- Job: one of two parallel members that stiffen the 3 mm deck of a bench machine and carry its console.
- Datum: deck top, the member's centre line, and the back of the console panel at the front.
- Front: the panel is held by two M5 screws, 10 mm above the deck and 10 mm either side of the centre line.
- Rear: a cross member's face stands 552 mm behind the panel.
- Below: M5 screws come up through the deck 32, 202, 372 and 527 mm from the front, alternately 10 mm left and right of the centre line. The other member is mirrored.
- Above: a wheel turns 45 mm over the deck.
- Cables of 3 to 6 mm run along and across it; their clips are placed late.
- Load: two people lift the 25 kg machine by its ends, half on each member.
- Indoors, dry. 20 a year.

The deck screws, panel screws and cable clips all want threads in different places, some not yet known. A 20 × 40 mm slot profile answers that: nuts slide along its slots, so only the front end needs machining. I lay it flat. Its two lower slots then fall 10 mm either side of the centre line, over the deck screws, and it takes only 20 of the 45 mm under the wheel.

It is sawn to 552 mm from 6063-T6. The two cores at the front end are tapped M5, 15 mm deep, for the panel.

Lifting is the worst load. Half of 25 kg at mid-span gives 123 N × 552 / 4 = 17 N m. The flat section has about 12,500 mm⁴, so the stress is 17,000 × 10 / 12,500 ≈ 14 MPa and the sag about 0.5 mm. Both members are the same piece, since the screws' mirrored pattern falls in the same slots.

The part in OpenSCAD (millimetres):

```openscad
// Base beam. Its front end, against the console panel, lies on z = 0; the deck's top is y = 10, and the centre line x = 0.

$fn = 96;

CELL = 20;
CORE_D = 4.2;
PROFILE_R = 1.5;
SLOT = [[-3.1, 11], [-3.1, 8.4], [-5.5, 8.4], [-5.5, 6.5], [-2.9, 3.9], [2.9, 3.9], [5.5, 6.5], [5.5, 8.4], [3.1, 8.4], [3.1, 11]];
VOID = [[6.1, -2.9], [6.1, 2.9], [2.9, 6.1], [2.9, 8.2], [-2.9, 8.2], [-2.9, 6.1],
        [-6.1, 2.9], [-6.1, -2.9], [-2.9, -6.1], [-2.9, -8.2], [2.9, -8.2], [2.9, -6.1]];
END_TAP = 15;  // thread in a profile's core
TAP_D = 5;
BEAM_FRONT = -332;
BEAM_REAR = 220;
eps = 0.01;

cores = [-CELL / 2, CELL / 2];

module slot(x, a) {
    translate([x, 0]) rotate(a) polygon(SLOT);
}

module profile_section() {
    difference() {
        offset(r = PROFILE_R)
            square([2 * CELL - 2 * PROFILE_R, CELL - 2 * PROFILE_R], center = true);
        for (x = cores) {
            for (a = [0, 180]) slot(x, a);
            translate([x, 0]) circle(d = CORE_D);
        }
        slot(cores[0], 90);
        slot(cores[1], 270);
        polygon(VOID);
    }
}

// A thread is drawn at its major diameter.
module end_taps() {
    for (x = cores)
        translate([x, 0, -eps]) cylinder(d = TAP_D, h = END_TAP + eps);
}

difference() {
    linear_extrude(height = BEAM_REAR - BEAM_FRONT) profile_section();
    end_taps();
}
```
